On top of a robotic mower, a frame holds a colour screen and four membrane keys, and carries their circuit board. It is bonded into a recess 4 mm deep, 74 mm long, and about 115 mm wide at the rear and 88 mm at the front. The recess floor is open except for a ledge along its edge. From the middle of the display, with y forward, the screen's 69 x 43 mm glass, 2 mm thick, is centred at y = 5; its body below is 73 x 45 mm. The keys lie in a row at y = -26, and their ribbon has to pass inward at x = -9. The board hangs 9 mm below the recess floor on screws at (±41, -24) and (±41, -3), which also pull a sealed case upward. It faces sun, rain and thumbs; 20,000 are needed a year.

The frame is in full sun, so it is moulded in ASA. It is a plate 1.9 mm thick, 71 mm long, and 112 mm wide at the rear and 86 mm at the front, which leaves a small gap in the recess. With the glue line its face stands 2 mm above the recess floor, so glass and keys stay below the surroundings and are spared knocks.

The window is only 0.17 to 0.2 mm larger than the glass on each side. The screen goes in from below, and its wider body bonds to the plate's underside, 1.8 mm at the ends and 0.8 mm along the sides.

A slot of 8 x 1.2 mm lets the ribbon through; the key stuck over it keeps water out. Four slender bosses reach down to the board. Their pilot holes take thread-forming screws, which hold board and case together. The flat underside is both glue face and parting line, which keeps the mould simple.

The part in CadQuery (millimetres):

```python
"""Display bezel, about the middle of the display; z = 0 is the surface round the recess, whose floor lies at z = -4."""

import math
import cadquery as cq

THIN = 2.0
BOND = 0.1  # glue line
SMALL_PILOT_D = 2.3
SCREEN_PLAN, SCREEN_SUNK = [(56, -37, 7), (43, 34, 5)], 4
GLASS = (69, 43, 1)
GLASS_Y = 5
KEY_Y = -26
KEY_PITCH = 17.6
KEY_TAIL = (8, 1.2, -KEY_PITCH / 2, KEY_Y)  # slot for the keypad's ribbon, sealed by the key over it
DISPLAY_HOLES = [(41, -24), (41, -3)]
DISPLAY_DROP = 9


def tan(degrees):
    return math.tan(math.radians(degrees))


def pairs(points):
    return [(side * x, y) for x, y in points for side in (1, -1)]


def pegs(points, z0, z1, d, draft):
    """Round pegs, d across at z0, that narrow toward z1 (widen if draft is negative)."""
    h = z1 - z0
    cone = cq.Solid.makeCone(d / 2, d / 2 - h * tan(draft), h, cq.Vector(0, 0, z0))
    return cq.Workplane("XY").pushPoints(points).eachpoint(lambda loc: cone.moved(loc))


(x0, y0, r0), (x1, y1, r1) = SCREEN_PLAN
plan = (
    cq.Sketch()
    .polygon([(x0, y0), (x1, y1), (-x1, y1), (-x0, y0), (x0, y0)])
    .vertices("<Y")
    .fillet(r0)
    .reset()
    .vertices(">Y")
    .fillet(r1)
    .reset()
)
bezel = (
    cq.Workplane("XY", origin=(0, 0, BOND - SCREEN_SUNK))
    .placeSketch(plan)
    .extrude(THIN - BOND, taper=1)
)
bezel = bezel.union(
    pegs(pairs(DISPLAY_HOLES), -SCREEN_SUNK - DISPLAY_DROP, 1 - SCREEN_SUNK, 5.4, -0.6)
)

w, h, r = (GLASS[0] + 2 * 0.15, GLASS[1] + 2 * 0.15, GLASS[2] + 0.15)
window = (
    cq.Workplane("XY", origin=(0, GLASS_Y, -5))
    .placeSketch(cq.Sketch().rect(w, h).vertices().fillet(r).reset())
    .extrude(5, taper=-1)
)

w, h, x, y = KEY_TAIL
slot = (
    cq.Workplane("XY", origin=(x, y, -5))
    .rect(w, h)
    .workplane(offset=5)
    .rect(w + 10 * tan(1), h + 10 * tan(1))
    .loft(ruled=True)
)

bezel = bezel.cut(window).cut(slot)
bezel = bezel.cut(
    pegs(pairs(DISPLAY_HOLES), -SCREEN_SUNK - DISPLAY_DROP, 0.7 - SCREEN_SUNK, SMALL_PILOT_D, 0.5)
)

result = bezel
```
